A driverless shelf carrier needs a tread for its two drive wheels. It runs on dry, smooth concrete at up to 2.1 m/s, and often spins on the spot, which scrubs the tread sideways.

The axle is 100 mm above the floor. The aluminium rim is 184 mm in diameter and 50 mm wide. Its wall may be grooved or drilled up to 5 mm deep from outside. The wheel arch leaves a radius of 109 mm.

Each wheel stands under 1,475 N and passes 80 N m at peak. The tread must not creep round the rim or walk off it. It may be replaced together with the rim. We need 2,000 a year.

Axle height and rim leave 8 mm for the tread. I mould TPU straight onto the rim, so there is no separate ring to stretch on, and the material can lock into the metal.

Two ribs, 6 mm wide and 2 mm deep, fill grooves in the rim and stop the tread from walking sideways when the robot spins. Eighteen pegs of 6 mm fill a row of holes and take the torque. At the rim's surface 80 N m is 870 N. Shared over 18 × 28 mm², that is 1.7 MPa of shear, without counting any bond. With their pointed ends the pegs reach 4.8 mm deep, inside the 5 mm allowed.

The outer edges have a 5 mm radius, leaving 40 mm of flat tread. A worn tread is changed with its rim.

The part in CadQuery (millimetres):

```python
"""Tyre."""

import cadquery as cq

WHEEL_R = 100
WHEEL_W = 50
RIM_R = 92
TREAD_GROOVES, TREAD_GROOVE_W, TREAD_GROOVE_R = (8, 36), 6, 90  # key the tread sideways
TREAD_PEG_D, TREAD_PEG_L = 6, 3  # key it against the torque
TREAD_PEGS = 18


def tread_keys(body):
    for z in TREAD_GROOVES:
        ring = cq.Workplane("XY").workplane(offset=z).circle(RIM_R + 1).circle(TREAD_GROOVE_R).extrude(TREAD_GROOVE_W)
        body = body.union(ring)

    # A round peg with a conical tip, lying along x
    root = RIM_R - TREAD_PEG_L
    peg = (
        cq.Workplane("XZ", origin=(0, 0, WHEEL_W / 2))
        .polyline([
            (root - 0.3 * TREAD_PEG_D, 0),
            (root, TREAD_PEG_D / 2),
            (RIM_R + 1, TREAD_PEG_D / 2),
            (RIM_R + 1, 0),
        ])
        .close()
        .revolve(360, (0, 0, 0), (1, 0, 0))
    )
    for k in range(TREAD_PEGS):
        body = body.union(peg.rotate((0, 0, 0), (0, 0, 1), 360 * k / TREAD_PEGS))
    return body


tyre = (
    cq.Workplane("XY")
    .circle(WHEEL_R)
    .extrude(WHEEL_W)
    .edges("%CIRCLE")
    .fillet(5)
    .cut(cq.Workplane("XY").circle(RIM_R).extrude(WHEEL_W))
)

result = tread_keys(tyre)
```
